A vertical slide that carries 18 valves runs on two rails, and its plate has to stand off from the rail blocks to make room for the ball screw between them. One of these parts joins the two blocks on each rail to the plate. Heights are from the rail seats: block tops at 28 mm, plate underside at 66 mm. The blocks are 34 mm wide and 61.4 mm long, with centres 68 mm apart, each with four M4 threads on a 26 x 26 mm square. Long screws come down through the plate into them. At both ends of the stroke this part, not the blocks, must hit a 20 mm round buffer, centred 48 mm up and 2.5 mm to one side of the rail, with up to 2100 N. The plate's place must be repeatable after removal. The yearly number is 240.

Height is fixed by the neighbours: 66 − 28 = 38 mm. The rest is a solid 6061-T6 bar, 147 mm long and as wide as the blocks, milled in two set-ups so that top and bottom are parallel.

The outer ends of the blocks are 129.4 mm apart, so the bar stands out by 8.8 mm at each end and takes the blow before their plastic caps can. The whole buffer face lands on it. Even if only the middle 16 mm of the buffer bears, the pressure is about 2100 N / 201 mm² = 10 MPa.

Eight 4.5 mm holes let the M4 screws pass from plate to block, so the bar needs no threads. Two 5.05 mm holes, 12 mm deep and over the block centres, hold 5 mm spring pins that stand up into the plate. They bring it back to the same place on the bars and carry the buffer load in shear, which the clearance holes cannot do without slip.

The pins alone do not make the plate's place repeatable. The long screws also hold the bars to the blocks, and once they are out a bar can shift (4.5 − 4) / 2 = 0.25 mm each way across the rail. So at the first assembly and after each removal, the outer side of one bar, always the same one, must be set flush with the steel sides of its two blocks, with a short flat pressed against both, before the screws are tightened. The other bar follows through the plate.

The part in CadQuery (millimetres):

```python
"""Z riser. Its underside is z = 0 and lies on the block tops, 28 mm above the rail seats; x runs along the rail."""

import cadquery as cq

CLEAR = {3: 3.4, 4: 4.5, 5: 5.5, 6: 6.6, 8: 9, 10: 11}  # ISO 273 medium
PIN_HOLE = 5.05
PIN_DEEP = 12


def both(*values):
    return [side * v for v in values for side in (-1, 1)]


def grid(xs, ys):
    return [(x, y) for x in xs for y in ys]


def shifted(points, dx=0, dy=0):
    return [(x + dx, y + dy) for x, y in points]


SADDLE_H = 66
RISER_NOSE = 9
HG15 = dict(screw=4, top=28, wide=34, long=61.4, holes=grid(both(13), both(13)))
Z = dict(rail=HG15, blocks=68)

rail = Z["rail"]
riser_l = Z["blocks"] + round(rail["long"]) + 2 * RISER_NOSE
high = SADDLE_H - rail["top"]
block_middles = grid(both(Z["blocks"] / 2), [0])
block_screws = [point for at in block_middles for point in shifted(rail["holes"], *at)]

bar = (
    cq.Workplane("XY")
    .box(riser_l, rail["wide"], high, centered=(True, True, False))
    .faces(">Z")
    .workplane(origin=(0, 0, 0))
    .pushPoints(block_screws)
    .hole(CLEAR[rail["screw"]])
    .faces(">Z")
    .workplane(origin=(0, 0, 0))
    .pushPoints(block_middles)
    .hole(PIN_HOLE, PIN_DEEP)
)

result = bar
```
